Held against a board's edge by the left hand with up to 50 N, this guide keeps a grooving plane parallel to that edge. Two arm feet stand on its top, 115 mm apart, each 23 mm along the fence and 28 mm across it, centred 54.5 mm behind the guiding face with a 2.8 mm pilot hole 24 mm deep in the middle. The plane's body passes 3 mm above the top; at the closest setting its depth stop and cutter dip 17.2 mm below the top and 19 mm behind the guiding face, from 13.5 mm ahead of the front foot's centre to 76.5 mm behind it, and the board's upper edge lies 17 mm below the top at the first stroke; 40 are made a year.

The fence must bear on the board below the dipping parts, so the face is 36 mm high. A recess 128 mm long, 19.5 mm wide and 17.5 mm deep clears the stop and cutter, and leaves 18.5 mm of face unbroken along the whole length. The face is 265 mm long and guides the plane before and behind the cut.

It is routed from rosewood, which wears slowly, and oiled. The moulding on the underside opens downwards, so router cutters reach it, and its hollows give the fingers a hold. The wood is 12 mm thick under the feet. A countersunk 4 × 35 mm wood screw from below therefore has 23 mm in each foot. The recess corners keep a 2.2 mm cutter radius. Its floor has a row of six 2.5 mm holes.

CAD program (FreeCAD, mm):

```python
"""Fence.

x runs from the plane's toe, 42.5 mm ahead of the front foot's centre, y from the guiding face, and z from the top.
Only FOOT_Y, FENCE_Y and FENCE_SCREW_Y count from the fence side of the plane's body.
"""

import math

import FreeCAD as App
import Part
from FreeCAD import Vector

ARM_XS = (42.5, 157.5)
FOOT_Y = -72.5
FOOT_SEAT = 28
FENCE_Y = -32
FENCE_W = 75
FENCE_END = 234
FENCE_EDGE_R = 2
FENCE_H, FENCE_FLAT = 36, 12  # height, and thickness under the feet
ROUTED_R = 2.2  # inside corners of nose and recess
FENCE_PLAN = [(FENCE_END, 0), (-31, 0), (-33, -25, 18), (-11.5, -25.5, ROUTED_R), (-10, -31, 4), (-5, -33, ROUTED_R), (-3.5, -40, 3),
              (1.5, -41, ROUTED_R), (1.5, -62), (3, -66), (6, -66.5, ROUTED_R), (8.5, -FENCE_W, 7), (FENCE_END, -FENCE_W)]
FENCE_SECTION = [(0, 0), (-FENCE_W, 0, FENCE_EDGE_R), (-FENCE_W, -8, 5), (-67, -8), (-67, -FENCE_FLAT), (-43, -FENCE_FLAT), (-43, -14),
                 (-37, -14, 5), (-37, -21), (-34, -21), (-34, -23), (-25, -FENCE_H, 24), (0, -FENCE_H)]  # moulded underside
RECESS_X, RECESS_L, RECESS_W, RECESS_DEPTH = 86, 128, 19.5, 17.5
BRAD_COUNT, BRAD_PITCH, BRAD_Y, BRAD_D, BRAD_DEPTH = 6, 20.5, -7.5, 2.5, 4  # row of small holes in the recess
FENCE_SCREW = (4, 35)
FENCE_SCREW_Y = FOOT_Y - FOOT_SEAT / 2
FENCE_HOLE = 4.2


def outline(corners, x_dir, y_dir):
    """The face inside a list of corners."""
    points = [x_dir * c[0] + y_dir * c[1] for c in corners]
    bends = []  # where each corner starts and stops, and its arc
    for i, corner in enumerate(corners):
        point = points[i]
        if len(corner) == 2:
            bends.append((point, point, []))
            continue
        r = corner[2]
        back = (points[i - 1] - point).normalize()
        ahead = (points[(i + 1) % len(points)] - point).normalize()
        half = back.getAngle(ahead) / 2
        start = point + back * (r / math.tan(half))
        stop = point + ahead * (r / math.tan(half))
        middle = point + (back + ahead).normalize() * (r / math.sin(half) - r)
        bends.append((start, stop, [Part.Arc(start, middle, stop).toShape()]))
    edges = []
    for i, (start, stop, arc) in enumerate(bends):
        edges.append(Part.makeLine(bends[i - 1][1], start))
        edges.extend(arc)
    return Part.Face(Part.Wire(edges))


plan = outline(FENCE_PLAN, Vector(1, 0, 0), Vector(0, 1, 0)).extrude(Vector(0, 0, -FENCE_H))
recess = Part.makeBox(RECESS_L, 2 * RECESS_W, RECESS_DEPTH, Vector(RECESS_X - RECESS_L / 2, -RECESS_W, -RECESS_DEPTH))
recess = recess.makeFillet(ROUTED_R, [e for e in recess.Edges if e.BoundBox.ZLength > RECESS_DEPTH / 2])

section = outline(FENCE_SECTION, Vector(0, 1, 0), Vector(0, 0, 1))
section.translate(Vector(-FENCE_END, 0, 0))
fence = section.extrude(Vector(2 * FENCE_END, 0, 0)).common(plan).cut(recess)

holes = []
for i in range(BRAD_COUNT):
    x = RECESS_X + (i - (BRAD_COUNT - 1) / 2) * BRAD_PITCH
    holes.append(Part.makeCylinder(BRAD_D / 2, BRAD_DEPTH, Vector(x, BRAD_Y, -RECESS_DEPTH - BRAD_DEPTH)))
for x in ARM_XS:
    underside = Vector(x, FENCE_SCREW_Y - FENCE_Y, -FENCE_FLAT)
    holes.append(Part.makeCylinder(FENCE_HOLE / 2, FENCE_FLAT, underside))
    holes.append(Part.makeCone(FENCE_SCREW[0], 0, FENCE_SCREW[0], underside))  # for countersunk wood screws
for hole in holes:
    fence = fence.cut(hole)

result = fence.removeSplitter()
Part.show(result)
```
